The lower housing of a hollow stepper motor in a prosthetic ankle holds the stator and steadies the rotor. Depths are from the stator's top face, downward. The stator is 41.94 mm across and 25 mm long, with a 2 mm lead leaving the front at 12.5 mm. A cap with a 41.92 mm spigot enters from above, down to the stator; its rim starts 6.5 mm higher. Its three set screws, 120° apart and 3.8 mm above the stator, stand out 1.5 mm. The rotor's bearing, 24 mm across, lies from 26.6 to 31.6 mm, on a wave spring 3 mm high that pushes with 130 N. An O-ring, 28 x 2 mm, seals under the stator. A rubber bellows with a 2.4 mm bead hangs below, round a screw with a 12 mm collar. The side walls are 46.8 mm apart. Dust must stay out; 1,000 a year.

Stator and bearing must share one axis, so their seats, 42 and 24.02 mm, are bored in one chucking. The material is 6061, anodised. At 45.4 mm outside, the wall is 1.7 mm thick, and 0.7 mm remains free on each side.

The stator does not touch the floor. The O-ring lies in a space 1.6 mm high, so it is squeezed by 0.4 mm, seals, and pushes the stator up against the cap. The bearing seat runs 3 mm deeper for the spring, which rests on a 1.4 mm ledge round the 20.6 mm opening.

That seat sits in a narrower spout, 28.2 mm across, with a 27.2 mm groove for the bellows' bead. Three 3.1 mm holes let in the cap's screws, whose outer ends hold the cover on. A 4.5 mm hole at the front takes the lead with a grommet. The lower rim has 18 milled gaps, and a fine groove runs round the drum.

CAD program (FreeCAD, mm):

```python
"""Motor cover. z points up along the motor's axis, from 30 mm above the stator's top face; the front is -y."""

import FreeCAD as App
import Part
from FreeCAD import Vector

LEAD_D = 4.5
BEARING = (15, 24, 5)
BEARING_PLAY = 0.02
STATOR = (22, 42, 25)
STATOR_Z = -30
DRUM_D = 45.4
DRUM_SEAM = -23.5
DRUM_END = -58.5
DRUM_R = 3.2
DRUM_BAND = (-54, 0.5, 0.3)
DRUM_SCREW = 3
DRUM_SCREW_Z = -26.2
DRUM_SCREWS = 3
RIBS, RIB_GAP, RIB_DEPTH, RIB_FROM = 18, 3.2, 2.2, 19.4
ORING, ORING_SQUEEZE = (28, 2), 0.4
WAVE_SPRING = (20.6, 23.6, 3)
SPOUT_D, SPOUT_END, SPOUT_GROOVE_D, SPOUT_BORE, BEAD_W = 28.2, -66, 27.2, 20.6, 2.4
MOTOR_LEAD_Z = STATOR_Z - STATOR[2] / 2


def from_rear(x, y, z):
    """A hole's mouth, its axis out toward the heel."""
    return App.Placement(Vector(x, y, z), App.Rotation(Vector(1, 0, 0), -90))


def from_front(x, y, z):
    return App.Placement(Vector(x, y, z), App.Rotation(Vector(1, 0, 0), 90))


STATOR_END = STATOR_Z - STATOR[2]
COVER_FLOOR = STATOR_END - ORING[1] + ORING_SQUEEZE
SPRING_TOP = COVER_FLOOR - BEARING[2]


def ribbed(profile, corner, z):
    """A turned end of the motor's drum: its rim rounded, with gaps milled between the ribs from below, up to z."""
    points = [Vector(x, 0, h) for x, h in profile]
    section = Part.Face(Part.makePolygon(points + points[:1]))
    end = section.revolve(Vector(0, 0, 0), Vector(0, 0, 1), 360)
    rim = [e for e in end.Edges if isinstance(e.Curve, Part.Circle)
           and abs(e.Curve.Radius - corner[0]) < 1e-4 and abs(e.Curve.Center.z - corner[1]) < 1e-4]
    end = end.makeFillet(DRUM_R, rim)

    x1, x2, w = RIB_FROM, RIB_FROM + 8, RIB_GAP / 2
    outline = Part.Wire([
        Part.LineSegment(Vector(x1, -w, z), Vector(x2, -w, z)).toShape(),
        Part.Arc(Vector(x2, -w, z), Vector(x2 + w, 0, z), Vector(x2, w, z)).toShape(),
        Part.LineSegment(Vector(x2, w, z), Vector(x1, w, z)).toShape(),
        Part.Arc(Vector(x1, w, z), Vector(x1 - w, 0, z), Vector(x1, -w, z)).toShape(),
    ])
    gap = Part.Face(outline).extrude(Vector(0, 0, 2 * (corner[1] - z)))
    return end.cut([gap.rotated(Vector(0, 0, 0), Vector(0, 0, 1), k * 360 / RIBS) for k in range(RIBS)])


DRUM_SCREW_SEATS = [App.Placement(Vector(0, 0, 0), App.Rotation(Vector(0, 0, 1), k * 360 / DRUM_SCREWS)) * from_rear(0, 0, DRUM_SCREW_Z)
                    for k in range(DRUM_SCREWS)]
ORING_R = (ORING[0] + ORING[1]) / 2


def motor_cover_outside():
    r, spout, groove, (z, width, depth) = DRUM_D / 2, SPOUT_D / 2, SPOUT_GROOVE_D / 2, DRUM_BAND
    return [(r, DRUM_SEAM), (r, z + width), (r - depth, z + width), (r - depth, z), (r, z), (r, DRUM_END),
            (groove, DRUM_END), (groove, DRUM_END - BEAD_W - 0.2), (spout, DRUM_END - BEAD_W - 0.2), (spout, SPOUT_END + 0.6), (spout - 0.6, SPOUT_END)]


def motor_cover_inside():
    seat, stator, step, floor = (BEARING[1] + BEARING_PLAY) / 2, STATOR[1] / 2, ORING_R + 0.65 * ORING[1], SPRING_TOP - WAVE_SPRING[2]
    return [(SPOUT_BORE / 2, SPOUT_END), (SPOUT_BORE / 2, floor), (seat, floor), (seat, COVER_FLOOR - 0.4), (seat + 0.3, COVER_FLOOR), (step, COVER_FLOOR),
            (step, STATOR_END - 0.3), (stator, STATOR_END - 0.3), (stator, DRUM_SEAM - 0.4), (stator + 0.3, DRUM_SEAM)]


drum = ribbed(motor_cover_outside() + motor_cover_inside(), (DRUM_D / 2, DRUM_END), DRUM_END + RIB_DEPTH)
lead = Part.makeCylinder(LEAD_D / 2, 10).transformed(from_front(0, -STATOR[1] / 2 + 2, MOTOR_LEAD_Z).toMatrix())
screws = [Part.makeCylinder(DRUM_SCREW / 2 + 0.05, DRUM_D).transformed(seat.toMatrix()) for seat in DRUM_SCREW_SEATS]
cover = drum.cut(lead)
for screw in screws:
    cover = cover.cut(screw)

result = cover
Part.show(result)
```
